In each hip of a six-legged robot, two joints are driven on one side and need a free-running support on the other. Design that support arm; there are two per hip, which makes 60 a year.

Datum: the joint's axis. The arm turns on a brass bush of 5.92 mm diameter. Along the axis it has 3.4 mm between the servo's stub and the bush's 9 mm flange, and it must be free to float there. Its seat on the hip's cross puts its inner face 0.5 mm from the stub.

The seat is 16 mm wide. It has two M3 threads 24.5 mm from the axis, 5 mm to either side of the middle, and a 1 mm high lip at 28 mm for the arm's end to butt on. The leg's tilt pushes or pulls the arm along its length with 38 N. Fine abrasive dust is normal.

The force lies in the arm's own plane, so a flat plate is enough. I cut it from 2 mm 5052 aluminium by laser and anodise it black. In the bush's 3.4 mm this leaves 0.5 mm on the stub's side and 0.9 mm under the flange, so the arm floats and never clamps the joint.

The pivot hole is drilled and reamed to 6 mm, because a laser-cut edge would wear the brass. The running clearance is 0.08 mm. The 38 N spread over 5.92 × 2 mm is only 3 MPa.

The arm is 23 mm wide and narrows to the seat's 16 mm through 3.5 mm radii. Its square end butts on the lip, which takes the push and sets the length, while two M3 screws in 3.2 mm holes hold it down. A 14 × 3 mm slot lies on the middle line.

CAD program (CadQuery, mm):

```python
"""Hip idler arm. Runs on the idler bush."""

import cadquery as cq

HIP_L = 50  # swing axis to lift axis
HIP_T, HIP_W, HIP_TIP, HIP_TIP_R, PIVOT_D = 2, 23, 12, 4, 6
HIP_SLOT_X, HIP_SLOT = 12.5, (14, 3)
CROSS_T = 8
CROSS_W = 16
CROSS_LIP = 1
HIP_SCREW_Y = 5
HIP_SCREW_HOLE = 3.2
HIP_END = (HIP_L + CROSS_T) / 2 - CROSS_LIP
HIP_SCREW_X = (HIP_L - CROSS_LIP) / 2

arm = (
    cq.Workplane("XY", origin=(-HIP_TIP, 0, 0))
    .box(HIP_TIP + HIP_END, HIP_W, HIP_T, centered=(False, True, False))
    .edges("|Z and <X")
    .fillet(HIP_TIP_R)
    .edges("|Z and >X")
    .fillet((HIP_W - CROSS_W) / 2)
    .faces(">Z")
    .workplane(origin=(0, 0, 0))
    .hole(PIVOT_D)
    .pushPoints([(HIP_SLOT_X, 0)])
    .slot2D(*HIP_SLOT)
    .cutThruAll()
    .pushPoints([(HIP_SCREW_X, HIP_SCREW_Y), (HIP_SCREW_X, -HIP_SCREW_Y)])
    .hole(HIP_SCREW_HOLE)
)

result = arm
```
